- In an air nailer's cap, this seal shuts the hollow stem of the main valve while the piston is driven, so that no air escapes. It is struck at every shot: 100,000 shots wanted.
- Datum: the flat roof it lies against, measured downward.
- Recess round it: 30.6 mm across.
- A central post holds it: neck 11 mm, then a 15 mm shoulder that stops 2.5 mm below the roof.
- The stem's rim, a lip from 25 to 25.8 mm across, rests 7 mm below the roof and rises to 2.4 mm.
- The only way in is through the stem's 26 mm bore, before the valve is fitted.
- Oiled air at 8.3 bar, 0 to 40 °C. 8,000 a year.

A narrow lip hammers the same circle 100,000 times, which calls for a tough elastomer; I choose injection-moulded TPU. A flat ring is enough, since the roof backs it everywhere.

Three millimetres of thickness serves both contacts. The post's shoulder squeezes it by 0.5 mm, and the lip sinks in by 0.6 mm before the valve stops. The 10.6 mm bore grips the 11 mm neck.

At 29 mm outside, the ring reaches 1.6 mm beyond the lip and keeps 0.8 mm of room in the recess. It is wider than the 26 mm bore it must pass, so it is folded, pushed through and left to open in place. A stiff plastic washer could not do that.

CAD program (OpenSCAD, mm):

```openscad
// Exhaust seal.

$fn = 96;

exhaust_seal = [10.6, 29, 3];  // bore, outside, length
eps = 0.01;

module tube(bore, outside, length) {
    difference() {
        cylinder(d = outside, h = length);
        translate([0, 0, -eps])
            cylinder(d = bore, h = length + 2 * eps);
    }
}

tube(exhaust_seal[0], exhaust_seal[1], exhaust_seal[2]);
```
